In a drone motor, one M3 screw at the foot of the shaft clamps both bearings' inner rings against a collar. Without support between them, its pull would go through the balls. Design that support.

- Shaft: 6 mm, ground.
- Inner rings: 8.9 mm outside diameter; their facing sides are 15.5 mm apart.
- The outer rings and the fixed housing, 12 mm in bore, must not be touched.
- The upper outer ring slides in the housing, on a wave washer that sets the bearings' preload.
- Clamping force about 1 kN; speed up to 11,840 rpm.
- It is dropped in before the shaft, which must find its way through.
- 2,000 a year.

This is a tube in pure compression, so the questions are wall and end faces. The outside is 8.5 mm, just inside the 8.9 mm rings, so it bears on them alone and clears the housing by 1.75 mm. The bore is 6.1 mm: 0.1 mm of play lets the shaft slide through and keeps the spacer nearly central, which matters for balance.

The length of 15.5 mm sets the distance between the inner rings, and the clamping force passes from ring to ring. The preload stays with the wave washer, since the upper outer ring slides and takes up a small error in length.

All edges are broken by 0.3 mm. In the bore that is the lead-in for the shaft. With the 0.3 mm chamfer on the shaft's foot it catches a spacer up to 0.65 mm off centre, but a loose one can lie 1.75 mm off in the housing, and the shaft would then land on its end face. So at assembly a 5.9 mm pin is put up through the lower bearing before the spacer is dropped in. It has 0.05 mm of play to each side in the bearing and 0.1 mm in the spacer, so it holds the spacer within 0.15 mm of centre until the shaft pushes the pin out. The pin is a tool and doesn't stay in the motor. The broken edges leave end faces 0.6 mm wide, about 13.8 mm², and 1 kN on them is 73 MPa, which 6061-T6 carries easily. Aluminium also keeps the rotor light. The piece is turned from bar and parted off, its parted end is faced and chamfered in a second chucking, and it is tumbled. The end faces must be parallel within 0.01 mm, because clamping on skewed faces would bend the shaft and spoil the balance.

The part in build123d (millimetres):

```python
"""Bearing spacer."""

from build123d import *

EDGE_BREAK = 0.3
BEARING_W = 5
BEARING_Z = (4, 24.5)
SPACER_D, SPACER_BORE, SPACER_L = 8.5, 6.1, BEARING_Z[1] - BEARING_Z[0] - BEARING_W  # keeps the retaining screw's pull off the balls


def turned(profile):
    """A solid of revolution about z from corners (radius, z)."""
    with BuildPart(mode=Mode.PRIVATE) as body:
        with BuildSketch(Plane.XZ):
            Polygon(*profile, align=None)
        revolve(axis=Axis.Z)
    return body.part


def bush_profile(d, bore, length, edge=EDGE_BREAK, lead_in=0):
    outside = [(d / 2 - edge, 0), (d / 2, edge), (d / 2, length - edge), (d / 2 - edge, length)]
    mouths = [(bore / 2 + lead_in, length), (bore / 2, length - lead_in), (bore / 2, lead_in), (bore / 2 + lead_in, 0)]
    return outside + (mouths if lead_in else mouths[1:3])


with BuildPart() as spacer:
    add(turned(bush_profile(SPACER_D, SPACER_BORE, SPACER_L, lead_in=EDGE_BREAK)))

result = spacer.part
```
